In a prize machine, a 5 mm acrylic sheet forms the surface that the prizes lie on, and this beam holds up the front edge of one half of it. It joins two upright steel posts, 40 mm square with 3 mm corner radii, whose centres are 462 mm apart; it is centred on their faces and its top touches the sheet's underside. The sheet is held down at two places, each 65 mm from a post's centre. At worst all the prizes, 200 N, are heaped at mid-span. The posts and beams form one steel frame that is coated as a whole. 400 beams a year.

The gap between the posts is 462 - 40 = 422 mm, and the beam is a square tube sawn to that length and welded to both. I take 30 by 30 by 1.5 in S235.

Strength does not settle the size. With 200 N at the middle, the moment is 200 × 422 / 4 = 21 100 N mm, and a section modulus of 1460 mm³, with the tube's rounded corners, gives 14 MPa. What counts is the joint: a post's flat is 34 mm wide between its corner radii, so a 30 mm tube lands on flat steel and leaves a little room for a weld at each side. It also gives the acrylic a broad seat.

Two 2.6 mm pilot holes go through the top wall only, 166 mm either side of the middle, for 3.5 mm tapping screws. The 1.5 mm wall is enough for their thread, so no nuts are needed inside the tube.

The part in CadQuery (millimetres):

```python
"""Front beam."""

import cadquery as cq

PILOT = 2.6
BEAM, TUBE_WALL = 30, 1.5
POST = 40
TABLE_X = 462
CLIP_IN = 65


def square_tube(side, length):
    bore = side - 2 * TUBE_WALL
    outer = cq.Workplane("XY").box(length, side, side).edges("|X").fillet(2 * TUBE_WALL)
    inner = cq.Workplane("XY").box(length, bore, bore).edges("|X").fillet(TUBE_WALL)
    return outer.cut(inner)


def top_pilots(xs):
    return cq.Workplane("XY").pushPoints([(x, 0) for x in xs]).circle(PILOT / 2).extrude(BEAM / 2)


def make_front_beam():
    beam = square_tube(BEAM, TABLE_X - POST)
    return beam.cut(top_pilots((CLIP_IN - TABLE_X / 2, TABLE_X / 2 - CLIP_IN)))


result = make_front_beam()
```
